This shaft carries the rotor of a flameproof wheel motor, drives a gearbox at one end and takes a brake at the other.

Positions run from the front bearing's gearbox-side face, positive toward the brake:
- Gearbox sun: bore 14 mm, 5 mm key, from -43 to -18.
- Housing's flame bore: Ø15, from -16 to -1. The gap must run its full length, 0.2 mm on the diameter.
- Front bearing 6002 (bore 15): 0 to 9.
- Magnet ring, bore 40 mm, bonded: 13 to 35.
- Rear bearing 6000 (bore 10): 41 to 49.
- Brake disc: bore 10 mm, 3 mm key, 61 to 75.
- Encoder magnet, Ø6, bonded on the end face at 93.

Peak torque is 3.4 N m, the brake's 2 N m, speed 2,400 rpm. Both bearings go on from the ends. 240 a year.

The diameters step down from the rotor toward both ends, so every part slides over a smaller one to its seat. I turn the shaft from heat-treated 42CrMo4 bar, whose key flanks stand the reversals of drive and brake, and grind the two bearing seats.

The middle is Ø39.96 for the magnet ring, with a Ø44 collar that sets its place. A Ø19 step meets only the front bearing's inner ring.

In front of the Ø15 seat the shaft is Ø14.8 through the flame bore. That gives the 0.2 mm gap and lets the bearing pass. The input end is Ø13.98 for the sun. Behind the Ø10 rear seat the tail drops to 9.98, so that bearing also slides freely until it reaches its place.

Stress is low. Treating the input as Ø11 beside its 3 mm deep keyway, 3.4 N m gives 13 MPa. The brake end, taken as Ø8.2, sees 18 MPa.

The model, in OpenSCAD:

```openscad
/* Rotor shaft. Turns the gearbox's sun and the brake's disc by a key each.
The front bearing's gearbox-side face is at z = 1, so every z here is 1 mm more than the brief's position. */

$fn = 96;

CAN_RISE = 8;
SHAFT_GAP = 0.2;
ROTOR_BORE = 40;
DRIVE_STACK = [16, 34];
SHIELD_Z = 42;
SHIELD_T = 10;
BRAKE_L = 37;
BRAKE_SPACER = 5;
BRAKE_Z = SHIELD_Z + SHIELD_T + BRAKE_SPACER;
CAN_SPIGOT = -7;
FLAME_BORE = 15;
FRONT_BEARING_Z = 1;
SHAFT_END = -40;
SHAFT_TAIL = BRAKE_Z + BRAKE_L;
DRIVE_KEY_Z = -28;
BRAKE_KEY_Z = BRAKE_Z + 12;

DRIVE_KEYWAYS = [[DRIVE_KEY_Z, 14, 5, 16, 3], [BRAKE_KEY_Z, 10, 3, 12, 1.8]];  // DIN 6885: place, shaft, width, length, depth
JOURNALS = [[15, FRONT_BEARING_Z - 0.5, FRONT_BEARING_Z + 9], [10, SHIELD_Z, SHIELD_Z + 9]];  // ground to k5: diameter, from, to

low = DRIVE_STACK[0] - 2;
high = DRIVE_STACK[1] + 2;
front = JOURNALS[0][0];
a = JOURNALS[0][1];
b = JOURNALS[0][2];
rear = JOURNALS[1][0];
c = JOURNALS[1][1];
d = JOURNALS[1][2];
land = FLAME_BORE - SHAFT_GAP;
mouth_z = CAN_SPIGOT - CAN_RISE;

// A turned piece, from the (diameter, height) corners of its half section.
module turned(points) {
    rotate_extrude()
        polygon([for (p = points) [p[0] / 2, p[1]]]);
}

// A slot with round ends, w long and h wide overall.
module slot(w, h) {
    hull()
        for (x = [-1, 1] * (w - h) / 2)
            translate([x, 0]) circle(d = h);
}

// A keyway in the +x side of a shaft.
module keyway(z, shaft_d, w, length, deep) {
    translate([shaft_d / 2 - deep, 0, z])
        rotate([0, 90, 0])
            linear_extrude(deep + 1) slot(length, w);
}

difference() {
    turned([
        [0, SHAFT_END],
        [13.98 - 2 * 0.8, SHAFT_END], [13.98, SHAFT_END + 0.8],
        [13.98, mouth_z - 1], [land, mouth_z - 0.5],
        [land, a - 0.3], [front, a], [front, b],
        [19, b], [19, b + 1.5],
        [44 - 2 * 0.5, b + 1.5], [44, b + 1.5 + 0.5], [44, low],
        [ROTOR_BORE - 0.04, low],
        [ROTOR_BORE - 0.04, high - 0.8], [ROTOR_BORE - 0.04 - 2 * 0.8, high],
        [13, high], [13, c],
        [rear, c], [rear, d],
        [rear - 0.02, d + 0.2],
        [rear - 0.02, SHAFT_TAIL - 0.4], [rear - 0.02 - 2 * 0.4, SHAFT_TAIL],
        [0, SHAFT_TAIL]
    ]);
    for (k = DRIVE_KEYWAYS)
        keyway(k[0], k[1], k[2], k[3], k[4]);
}
```
